- Middle gear in small closed gearboxes; the stage that drives it should reduce 3.75 to 1.
- Datum: its pin, steel, 2.5 in diameter, fixed at both ends.
- Driven by: a 12-tooth pinion, module 0.7, 20°, profile shift +0.3, at 19.95 from the pin.
- Drives: a 45-tooth wheel, shift −0.3, 4 wide, at 19.95; in one gearbox a 32-tooth wheel at 15.4.
- Successive gear layers are 4.6 apart along the pin.
- Thrust faces: 5.6 across, 9.1 apart.
- Worst load: the driven 45-tooth wheel carries 0.3 N m continuously and 0.8 N m at peak.
- Speed: up to 2,900 rpm. Greased once for life.
- Half a million a year.

The tooth load comes first. A torque of 0.8 N m at the driven wheel's 15.75 mm pitch radius is 51 N. The 12-tooth pinion takes it on 4 mm of contact. With sharp roots its teeth would be 1.10 mm thick there, and the peak load at a tooth's tip would bend them with 43 N at a lever of 1.53 mm: 6 × 43 × 1.53/(4 × 1.10²) = 82 MPa, above acetal's yield of about 65 MPa even before the notch is counted. So the pinion's roots are rounded to a 0.3 mm radius. The weakest section is then 1.19 mm thick at a lever of 1.37 mm, and the peak gives 6 × 43 × 1.37/(4 × 1.19²) = 62 MPa, a form factor of 0.29; continuous load gives 23 MPa. That is below yield, but at the peak only just, so the peak must stay short. The rounding ends 3.80 mm from the axis, below the 3.95 mm at which the driven wheel's teeth begin to touch.

Twelve teeth would normally be undercut at the root. A shift of +0.3 avoids that, and −0.3 on the 45-tooth wheel keeps the centre distance unchanged.

Acetal runs well on a steel pin, and moulding both sets of teeth in one half keeps them concentric. The pinion is 4.8 mm long and the wheel 4 mm, 8.8 in all, which leaves 0.3 mm of end play. The bore is 2.6 mm.

A ring-shaped recess, 2 mm deep, thins the wheel's web. The hub inside it is 9 mm across, wider than the thrust face, so the gate mark lies beside the rubbing area.

CAD program (CadQuery, mm):

```python
"""Cluster gear."""

from math import acos, cos, degrees, hypot, pi, radians, sin, tan
import cadquery as cq

PLAY = 0.2
MODULE, PRESSURE, SHIFT, BACKLASH = 0.7, 20, 0.3, 0.07
PINION = 12
ROOT_R = 0.3  # rounds the pinion's roots, where the peak load would overstress sharp corners
BIG = 45
STEP = 20
FACE = 4
LAYER = 4.6
GEAR_PIN = 2.5


def polar(r, angle):
    return r * cos(radians(angle)), r * sin(radians(angle))


def spread(z, lean):
    """How far a drafted wall moves over a height."""
    return z * tan(radians(lean))


def teeth(count, z0, z1):
    """An involute gear with a tooth on +x; pinions are shifted out and wheels in."""
    shift, alpha, pitch = (SHIFT if count <= STEP else -SHIFT), radians(PRESSURE), MODULE * count / 2
    base, tip, root = pitch * cos(alpha), pitch + MODULE * (1 + shift), pitch - MODULE * (1.25 - shift)
    involute = lambda a: tan(a) - a
    half = lambda r: degrees((pi / 2 + 2 * shift * tan(alpha) - BACKLASH / MODULE) / count + involute(alpha) - involute(acos(min(base / r, 1))))
    spot = lambda r, side, tooth: polar(r, 360 * tooth / count + side * half(r))
    foot = base if base - root > 0.2 else root
    middle = (foot + tip) / 2

    outline = cq.Workplane("XY", origin=(0, 0, z0)).moveTo(*spot(root, 1, -1))
    for k in range(count):
        outline = outline.lineTo(*spot(root, -1, k))
        if foot > root:
            outline = outline.lineTo(*spot(foot, -1, k))
        outline = (
            outline.threePointArc(spot(middle, -1, k), spot(tip, -1, k))
            .lineTo(*spot(tip, 1, k))
            .threePointArc(spot(middle, 1, k), spot(foot, 1, k))
        )
        if foot > root:
            outline = outline.lineTo(*spot(root, 1, k))
    gear = outline.close().extrude(z1 - z0)

    if count == PINION:
        gear = gear.edges("|Z").filter(lambda e: hypot(e.Center().x, e.Center().y) < root + 0.01).fillet(ROOT_R)
    return gear


CLUSTER_HUB = 9  # wider than the thrust bosses, so that the gate lies beside them

step = LAYER + 0.2
top = step + FACE
lean = spread(FACE / 2, 3)
recess = (
    cq.Workplane("XZ")
    .polyline([
        (CLUSTER_HUB / 2, top),
        (25.5 / 2, top),
        (25.5 / 2 - lean, top - FACE / 2),
        (CLUSTER_HUB / 2 + lean, top - FACE / 2),
    ])
    .close()
    .revolve(360, (0, 0, 0), (0, 1, 0))
)

# The bore has a lead-in chamfer at the pinion's end
bore = GEAR_PIN + PLAY / 2
result = (
    teeth(PINION, 0, step)
    .union(teeth(BIG, step, top))
    .cut(recess)
    .faces("<Z")
    .workplane(origin=(0, 0, 0))
    .cskHole(bore, bore + 2 * 0.3, 90)
)
```
